- The springing element of a six-component force sensor between a robot's wrist and its tool.
- Datum: underside z = 0, on the tool's axis.
- Tool side, below the middle: a boss with a 7.96 mm pilot 3 mm high, six M3 threads on an 18 mm circle at 30° and every 60°, and 3 mm dowels at 60° and 180°.
- Arm side: a ledge outside radius 21.5 in a 59 mm bore, with six M3 and two dowels at the same angles on a 51 mm circle.
- A circuit board stands on three M3 posts on the 51 mm circle, at 0°, 120° and 240°; its underside is at z 14.
- Six strain gauge carriers of 3 × 5 mm need flat seats, half on each face, with a way for their leads.
- Range 50 N and 10 Nm; wrist peaks of 35 Nm must do no harm.
- 3,000 a year.

The body has to bend measurably at 50 N and yet survive a collision. I join a 26 mm hub to an outer ring by three spokes, in one piece, since any joint between them would creep and spoil the zero. The disc is turned from 7075-T6 for its high yield, and the windows are milled.

Each spoke is 8 mm wide and 9 mm thick, with 3.2 mm corners. At 50 N of thrust bending puts only about 17 × 4.4/108 = 0.7 MPa into it, or 10 microstrain, so the gauges must be silicon. In return the spokes should yield only at about 150 Nm of tilt, an estimate to be tested.

Both faces are flat, and a gauge carrier fits at each spoke's root, above and below. The lower leads come up through the windows.

Close 3.02 mm dowel holes carry the torque, so the screws needn't slip to find their place. The pairs sit 120° apart and fit one way only. Three tapped holes in the ring, in line with the spokes, take the board's posts.

The part in CadQuery (millimetres):

```python
"""Sensor body. Here z counts from the face that the tool is bolted to, so the underside, the brief's z = 0, lies at z = 17.5."""

from math import cos, radians, sin
import cadquery as cq

LEAD = 0.4
SPIGOT_PLAY = 0.05
CLEAR = {3: 3.4}  # clearance holes
TOOL_BORE_R, TOOL_LEDGE = 29.5, 17.5
THICK, HUB_R, RING_R, SPOKE, CORNER = 9, 13, 21.5, 8, 3.2
HUB_BOLT_R, RING_BOLT_R, PILOT_R = 9, 25.5, 4
DOWELS, DOWEL_HOLE = (60, 180), 3.02


def polar(r, degrees):
    return r * cos(radians(degrees)), r * sin(radians(degrees))


def bolt_circle(r, angles):
    return [polar(r, a) for a in angles]


def evenly(count, first=0):
    return [first + k * 360 / count for k in range(count)]


TOP = TOOL_LEDGE + THICK


def sensor_windows():
    return (
        cq.Sketch()
        .circle(RING_R)
        .circle(HUB_R, mode="s")
        .parray(HUB_R, 0, 360, 3)
        .rect(2 * HUB_R, SPOKE, mode="s")
        .reset()
        .vertices()
        .fillet(CORNER)
    )


sensor = (
    cq.Workplane("XY", origin=(0, 0, TOOL_LEDGE))
    .circle(TOOL_BORE_R - SPIGOT_PLAY)
    .circle(PILOT_R)
    .extrude(THICK)
    .edges("%CIRCLE")
    .chamfer(LEAD)
)
sensor = sensor.cut(cq.Workplane("XY").placeSketch(sensor_windows()).extrude(TOP))

sensor = sensor.faces(">Z").workplane(origin=(0, 0, TOP)).tag("top")
for r in (HUB_BOLT_R, RING_BOLT_R):
    sensor = (
        sensor.workplaneFromTagged("top")
        .pushPoints(bolt_circle(r, evenly(6, 30)))
        .hole(CLEAR[3])
        .workplaneFromTagged("top")
        .pushPoints(bolt_circle(r, DOWELS))
        .hole(DOWEL_HOLE)
    )
sensor = sensor.workplaneFromTagged("top").pushPoints(bolt_circle(RING_BOLT_R, evenly(3))).hole(3)

result = sensor
```
